This is the load-carrying outer half of a robot's right shin, with the knee axis in the joint plane as datum, x down, y forward and z outboard. At the knee it grips an 18 mm axle and works between thigh walls at z = −8 and 27.5; the knee rod's 15 mm pin stands 27.9 mm above and 13.6 mm in front of the axis, and the rod's eye, at z = 13 to 24, pulls with up to 9.1 kN. An ankle drive sits at x = 80 with its mounting face at z = 24.5 and its output inboard: its head is 67 mm across, its 55 mm bearing ring, 2.15 mm proud, needs clamping, and six M3 threads lie on a 61 mm circle. The ankle axis is at x = 272, with a 28 × 8 mm ball bearing from z = 20.5, and a rod at z = 3 to 9.5 runs down to the foot in front, from the drive's crank at z = 10.5 to 19.5. The shin's inner half is a cover that meets this part at z = 0, with four M3 screws and two 3 mm dowels. The robot lands with 1,000 N on a foot; 500 shins are needed a year.

The knee pin sets the upper end. The rod pulls 6.5 mm off the lever's face, which tips the pin in its bore. I make the lever 19 mm thick, from z = −7 to 12, and the worst edge pressure is then about 190 MPa. A 12 mm lever would see about 360 MPa. Lever, axle seat and shin are one piece of milled 7075, so no joint carries the knee's torque.

The ankle drive enters from outboard into a collar with a 2 mm wall. A 4 mm floor carries it, with a lip of 46 mm bore that clamps the proud bearing ring: its seat is 2 mm deep, so the screws nip the ring by 0.15 mm; countersunk screws from inside leave the crank free.

Below that the shin is a shell with 2.2 mm side walls and a stepped floor. A slot 11 mm high in the front edge lets the ankle rod out. The ankle bearing's outer ring slides in its seat, so the shin opens by hand.

The model, in build123d:

```python
"""Right shin."""

import math
from functools import cache
from types import SimpleNamespace as Sizes
from build123d import *

SHIN = 272
PITCH = {2: 0.4, 2.5: 0.45, 3: 0.5, 4: 0.7, 5: 0.8, 6: 1}
CLEAR = {2: 2.4, 2.5: 2.9, 3: 3.4, 4: 4.5, 5: 5.5, 6: 6.6}
SUNK_HEAD = 2.24  # ISO 10642, times the thread
LEAD_IN = 0.5
PRESS = 0.02
SEAT_PRESS = 0.01  # on a dowel, and between a bearing's ring and a turned or ground seat
SLIDE, END_FLOAT = 0.02, 0.1  # the bearings at knee and ankle have one ring that slides, so that the leg opens by hand; behind those at the ankle
AXLE_PRESS = 0.05
BEARINGS = {"6700": (10, 15, 4), "6801": (12, 21, 5), "6802": (15, 24, 5), "6001": (12, 28, 8), "GE15C": (15, 26, 12)}
SPHERICAL = Sizes(number="GE15C", ball=22, sunk=1.5)  # ISO 12240-1; its outer ring stands back from both faces
KNURL = Sizes(teeth=18, over=0.09, under=0.2, step=0.5, past=1.5, length=6)  # on the end of a sun's shank, from the diameter of its bore, which steps down this far past the rotor's bearing
LIP, FLANGE, PILOT = 2, 5, 2  # housing's lip over the bearing; flange's thickness; how deep a link takes the flange
BULKHEAD, BEARING_LIP, END_PLATE, BOARD_LAND, CAP_SKIN = 3, 0.8, 2.5, 2, 1.5
ARM_BOARD = Sizes(d=45, t=1.2, screw_r=20, room=4.3, socket=(10, 4), socket_l=6, mouth=21.5, plug_l=15, cable=3.6, pins=(16.1, 3.9), hole=1.2, lead=0.8, lead_r=19.5, lead_pitch=2, amps=14,
                  magnet_d=22, probe=(19.5, 146), kind="Arm")


def drive_sizes(**given):
    """Adds the levels along the axis, from front to back. ring: pitch and outer diameter; suns: pitch diameter, width and planets of the output and the input stage."""
    s = Sizes(**given)
    s.ratio = round(math.prod(1 + s.ring[0] / sun for sun, width, planets in s.suns))
    s.face = s.nose_h + FLANGE - LIP - PILOT  # of the link on the flange
    s.lip = s.nose_h - LIP
    s.gear = s.lip - s.bearing[2]
    s.plate = s.gear - 2  # the output carrier's back
    s.thread = s.lip - s.plate - 0.5  # depth of the bolts' holes in it
    s.middle = s.plate - s.suns[0][1]  # the middle carrier's front
    s.planets = s.middle - 1  # the input stage's front
    s.wall = s.planets - s.suns[1][1] - 0.5
    s.split = s.wall - BULKHEAD / 2
    s.knurl = s.wall - BEARING_LIP - BEARINGS[s.rotor_bearing][2] - KNURL.past
    s.coil = s.wall - BULKHEAD - 1
    s.stack = s.coil - (s.motor.length - s.motor.stack) / 2
    s.end = s.coil - s.motor.length - 1
    s.mouth = s.end - 1
    s.cap_h = BOARD_LAND + s.board.t + s.board.room + CAP_SKIN
    s.back = s.end - END_PLATE - s.cap_h
    return s


SMALL = dict(kind="Arm", d=60, waist=60, nose_h=4, shank=6, stem=2, rotor_bearing="6700", board=ARM_BOARD, throat=48.4, coil_r=19.5, lead_hole=8.5, dome=None, cap_bore=46, spokes=0, windows=None, hollow=0, centre=(3, 8))
SMALL_CAP_SCREWS = dict(m=2.5, r=27.5, angles=(30, 150, 210, 330), sunk=3)
ANKLE = drive_sizes(
    name="Ankle", **SMALL, nose_d=55, bearing=(30, 55, 10), flange_d=36, gear_d=50, ring=(42, 46), module=0.5, suns=((12, 8, 4), (6, 4.5, 3)),
    motor=Sizes(d=50, stack=14, length=22, gap_d=35, bore=26, rim=1.6, slots=18, poles=20, rated=0.42, peak=1.2, rpm=5200, grams=(112, 49)),
    mount=Sizes(m=3, r=30.5, angles=range(30, 360, 60), used=range(30, 360, 60), depth=5), bolts=Sizes(m=5, r=11, angles=range(45, 360, 90)), pins=Sizes(d=4, angles=(0, 180)),
    gear_screws=None, cap_screws=Sizes(**SMALL_CAP_SCREWS, length=40))
ANKLE_HEAD = Sizes(d=67, length=10, lip_d=46, keys=(0, 120, 240), key=5)  # round the bearing; the ring gear's keys
LEDGE = 0.4
KNEE = Sizes(crank=31, start=26, bearing=SPHERICAL.number, seats=(-18, 22), slot=(-18, 17.5), slot_from=30, boss_r=20, tongue_r=17, tongue=(-7, 12), pin_boss=14.5, axle=(20, 18, 16.5), axle_bore=10, axle_web=3)
KNEE_ROD = Sizes(t=11, w=12, eye_r=13.5, bush=(15, 17, 23), pin_l=KNEE.tongue[1] - KNEE.tongue[0], press=AXLE_PRESS, groove=(14.3, 1.1, 1.2), clip=Sizes(t=1, lug=3.6, back=2.2, hole=1.7, wide=3.4, gap=3.3))
ANKLE_JOINT = Sizes(drive_at=80, seat=24.5, crank=25, bearing="6001", seats=(0, 20.5), end_r=18, open_at=36, slot_at=140, slot_h=11, axle=(17, 15), axle_bore=6)
SHIN_SHELL = Sizes(top=28, front=-39, boss_r=37, faces={1: (38, 31), -1: (18, 11)}, taper=(120, 215), edge=4, wall=2.2, tool=5.5, room_at=34, collar=(35.8, 43),
                   floors=((242, 28.7), (180, 31.2), (150, 33.4)), cover_floors=((246, -8.8), (175, -11.7), (140, -14.2), (110, -15.8)))
SHIN_SCREWS = [(35, -32.5), (121, 23), (172, 18), (224, 15.5)]
SHIN_DOWELS = Sizes(d=3, length=10, at=[(39, 1), (198, 17)])  # the cover comes off with the leg in place


def cos(a):
    return math.cos(math.radians(a))


def sin(a):
    return math.sin(math.radians(a))


def polar(r, a):
    return r * cos(a), r * sin(a)


def ring(r, angles):
    return [polar(r, a) for a in angles]


FLIP = Rot(X=180)
ANKLE_SEAT = Pos(ANKLE_JOINT.drive_at, 0, ANKLE_JOINT.seat) * FLIP * Rot(Z=180)


def outline(corners):
    """A face through corners (x, y), or (x, y, radius) where one is rounded."""
    points = [Vector(c[0], c[1]) for c in corners]
    ends, edges = [], []
    for before, at, after, corner in zip(points[-1:] + points[:-1], points, points[1:] + points[:1], corners):
        if len(corner) < 3:
            ends.append((at, at))
            continue
        a, b = (before - at).normalized(), (after - at).normalized()
        half = math.acos(a.dot(b)) / 2
        reach, middle = corner[2] / math.tan(half), (a + b).normalized() * (corner[2] / math.sin(half) - corner[2])
        ends.append((at + a * reach, at + b * reach))
        edges.append(Edge.make_three_point_arc(ends[-1][0], at + middle, ends[-1][1]))
    edges += [Edge.make_line(p[1], q[0]) for p, q in zip(ends, ends[1:] + ends[:1]) if (p[1] - q[0]).length > 1e-6]
    face = Face(Wire.combine(edges)[0])
    return face if face.normal_at().Z > 0 else -face


def disc(r, at=(0, 0)):
    return Pos(*at) * Face(Wire.make_circle(r))


def oblong(x0, x1, y0, y1, r=0):
    return outline([(x, y, r) if r else (x, y) for x, y in ((x0, y0), (x1, y0), (x1, y1), (x0, y1))])


def lever(r0, r1, length, angle=0):
    """Two circles and the tangents between them."""
    a = math.degrees(math.acos((r0 - r1) / length))
    p, q = polar(r0, a), (length + r1 * cos(a), r1 * sin(a))
    edges = [Edge.make_line(p, q), Edge.make_three_point_arc(q, (length + r1, 0), (q[0], -q[1])), Edge.make_line((q[0], -q[1]), (p[0], -p[1])), Edge.make_three_point_arc((p[0], -p[1]), (-r0, 0), p)]
    return Rot(Z=angle) * -Face(Wire(edges))


def inset(shape, by):
    return Face(shape.faces()[0].outer_wire().offset_2d(-by))


def milled(shape, r):
    """A pocket's outline with its corners rounded for a cutter of radius r."""
    return inset(inset(shape, r), -r)


def slab(shape, z0, z1, at=Location()):
    """A sketch, extruded from one height to another."""
    return [at * Solid.extrude(Pos(0, 0, z0) * face, (0, 0, z1 - z0)) for face in shape.faces()]


def pad(shape, z0, z1, at=Location()):
    add(slab(shape, z0, z1, at))


def pocket(shape, z0, z1, at=Location()):
    add(slab(shape, z0, z1, at), mode=Mode.SUBTRACT)


def keep(shape, z0, z1, at=Location()):
    add(slab(shape, z0, z1, at), mode=Mode.INTERSECT)


ACROSS = Location(Plane.XZ)  # sketches in x and z, extruded along -y


def chamfered(profile):
    """A turned profile of corners (r, z), or (r, z, chamfer), as plain points."""
    points = []
    for before, at, after in zip(profile[-1:] + profile[:-1], profile, profile[1:] + profile[:1]):
        for other in (before, after) if len(at) > 2 else ():
            share = at[2] / math.dist(at[:2], other[:2])
            points.append((at[0] + (other[0] - at[0]) * share, at[1] + (other[1] - at[1]) * share))
        if len(at) == 2:
            points.append(at)
    return points


def turned(profile):
    return Solid.revolve(Plane.XZ * outline(chamfered(profile)), 360, Axis.Z)


def seat(d, depth, relief=None, lead=LEAD_IN):
    """A bore with a lead-in; relief (diameter, depth) clears a bearing's inner ring."""
    floor = [(relief[0] / 2, -depth), (relief[0] / 2, -depth - relief[1]), (0, -depth - relief[1])] if relief else [(0, -depth)]
    return turned([(0, 0), (d / 2 + lead, 0), (d / 2, -lead), (d / 2, -depth), *floor])


def tapped(m, depth):
    """A blind thread, drilled three pitches deeper."""
    core, end = (m - PITCH[m]) / 2, -depth - 3 * PITCH[m]
    return turned([(0, 0), (m / 2, 0), (m / 2, -depth), (core, -depth), (core, end), (0, end)])


def countersunk(m, grip, above=0):
    r = SUNK_HEAD * m / 2
    return turned([(0, above), (r + above, above), (CLEAR[m] / 2, CLEAR[m] / 2 - r), (CLEAR[m] / 2, -grip), (0, -grip)])


def spots(points, z, way=1, at=Location()):
    """Places for holes and screws that enter at height z, from above (1) or from below (-1)."""
    return [at * Pos(x, y, z) * (Location() if way > 0 else FLIP) for x, y in points]


def cut(hole, places):
    add([place * hole for place in places], mode=Mode.SUBTRACT)


def mount_screws(s, at, grip):
    return spots(ring(s.mount.r, s.mount.used), grip, at=at)


def mount_holes(s, at, hole, grip, through):
    """A link's pilot bore and screw holes for a drive's housing."""
    cut(seat(s.nose_d, through), [at * FLIP])
    cut(hole, mount_screws(s, at, grip))


def sculpted(shape, heights, edge):
    """A link's side outline, raised to a face that follows heights, with its rim rounded."""
    way = math.copysign(1, heights[0][1])
    with BuildPart() as part:
        pad(shape, 0, way * 80)
        keep(outline([(heights[0][0], 0), *heights, (heights[-1][0], 0)]), -100, 100, ACROSS)
        walls = [f for f in part.faces() if abs(f.normal_at().Z) < 1e-6]
        fillet([e for f in walls for e in f.edges() if min(way * v.Z for v in e.vertices()) > 1], edge)
    return part.part


def terraces(hollow, start, floors, tool, island=None):
    """Deeper floors in a room, each from start to its own end, and a ledge in from the one before."""
    for i, (end, z) in enumerate(floors):
        shape = milled((inset(hollow, LEDGE * (i + 1)) & oblong(start + LEDGE * i, end, -100, 100)).faces().sort_by(SortBy.AREA)[-1], tool)
        pocket(shape - island if island else shape, 0, z)


def bearing_seat(number, x, z, way):
    """A spherical bearing's outer ring is pressed in, a ball bearing's slides."""
    d, outer, width = BEARINGS[number]
    fit, sunk = (-PRESS, SPHERICAL.sunk) if number == SPHERICAL.number else (SLIDE, -END_FLOAT / 2)
    cut(seat(outer + fit, width - sunk, (outer - 6, sunk + 0.6)), spots([(x, 0)], z, way))


def dowel_holes(dowels, way):
    """Tight in the half above the parting (-1), free in the one below (1)."""
    cut(seat(dowels.d + (PRESS if way > 0 else -SEAT_PRESS), dowels.length / 2 + 1), spots(dowels.at, 0, way))


def pin_seat(r, at, face):
    """From the face that the rod lies on. The pin's head sinks in at the far end."""
    cut(seat(r.bush[0], r.pin_l), spots([at], face) + spots([at], face - r.pin_l, -1))


@cache
def shin_outline():
    s, r = SHIN_SHELL, ANKLE_JOINT.end_r
    return outline([(s.top, s.front, 7), (s.top, -7, 8), (ANKLE_JOINT.drive_at - 17, s.boss_r + 5, 30), (128, 26, 120), (SHIN + r + 1, r, r - 0.5), (SHIN + r + 1, -r, r - 0.5), (112, s.front + 2, 400)])


def shin_half(way):
    s, (top, foot) = SHIN_SHELL, SHIN_SHELL.faces[way]
    return sculpted(shin_outline(), [(0, way * top), (s.taper[0], way * top, 300), (s.taper[1], way * foot, 300), (300, way * foot)], s.edge)


def knee_lever():
    return lever(KNEE.tongue_r - 1, KNEE.pin_boss, KNEE.crank, 180 + KNEE.start)


def shin_tongue():
    """With the lever for the knee's rod; it blends into the shin's outline with the cutter's radius."""
    r, top = KNEE.tongue_r, SHIN_SHELL.top
    tongue = disc(r) + [outline([(0, -r), (top + 2, -r), (top + 30, r), (0, r)]), knee_lever()]
    return milled(tongue + shin_outline(), -SHIN_SHELL.tool) & oblong(-60, 60, -60, 60)


@cache
def shin_room():
    s = SHIN_SHELL
    ends = outline([(s.room_at, -60), (SHIN - ANKLE_JOINT.end_r - 2, -60), (SHIN - ANKLE_JOINT.end_r - 2, 60), (s.room_at + 30, 60), (s.room_at + 6, -10)])
    return milled((inset(shin_outline(), s.wall) & ends) - [disc(4.5, p) for p in SHIN_SCREWS + SHIN_DOWELS.at[1:]], s.tool)


@cache
def make_left_shin():
    a, s, wall = ANKLE_JOINT, SHIN_SHELL, ANKLE_JOINT.seat - ANKLE.nose_h
    with BuildPart() as part:
        add(shin_half(1))
        pad(shin_tongue(), 0, KNEE.tongue[1])
        pad(knee_lever(), KNEE.tongue[0], 0)
        pad(disc(s.collar[0], (a.drive_at, 0)), wall, s.collar[1])
        pocket(shin_room(), 0, wall)
        terraces(shin_room(), a.drive_at + s.collar[0] + 0.5, s.floors, s.tool)
        pocket(oblong(SHIN - a.open_at, SHIN + 40, -60, 60), 0, a.seats[1])
        pocket(oblong(a.slot_at, SHIN, -60, -12, s.tool), 0, a.slot_h)  # the rod comes out in front
        pocket(disc(ANKLE_HEAD.d / 2 + 0.3, (a.drive_at, 0)), a.seat, 60)
        mount_holes(ANKLE, ANKLE_SEAT, countersunk(3, ANKLE.nose_h), ANKLE.nose_h, ANKLE.lip)
        pocket(disc(ANKLE_HEAD.lip_d / 2, (a.drive_at, 0)), wall, a.seat)
        bearing_seat(a.bearing, SHIN, a.seats[1], -1)
        cut(seat(KNEE.axle[1], KNEE.tongue[1] - KNEE.tongue[0]), spots([(0, 0)], KNEE.tongue[0], -1))
        pin_seat(KNEE_ROD, polar(KNEE.crank, 180 + KNEE.start), KNEE.tongue[1])
        dowel_holes(SHIN_DOWELS, -1)
        cut(tapped(3, 8), spots(SHIN_SCREWS, 0, -1))
    return part.part


result = mirror(make_left_shin(), Plane.XZ)
```
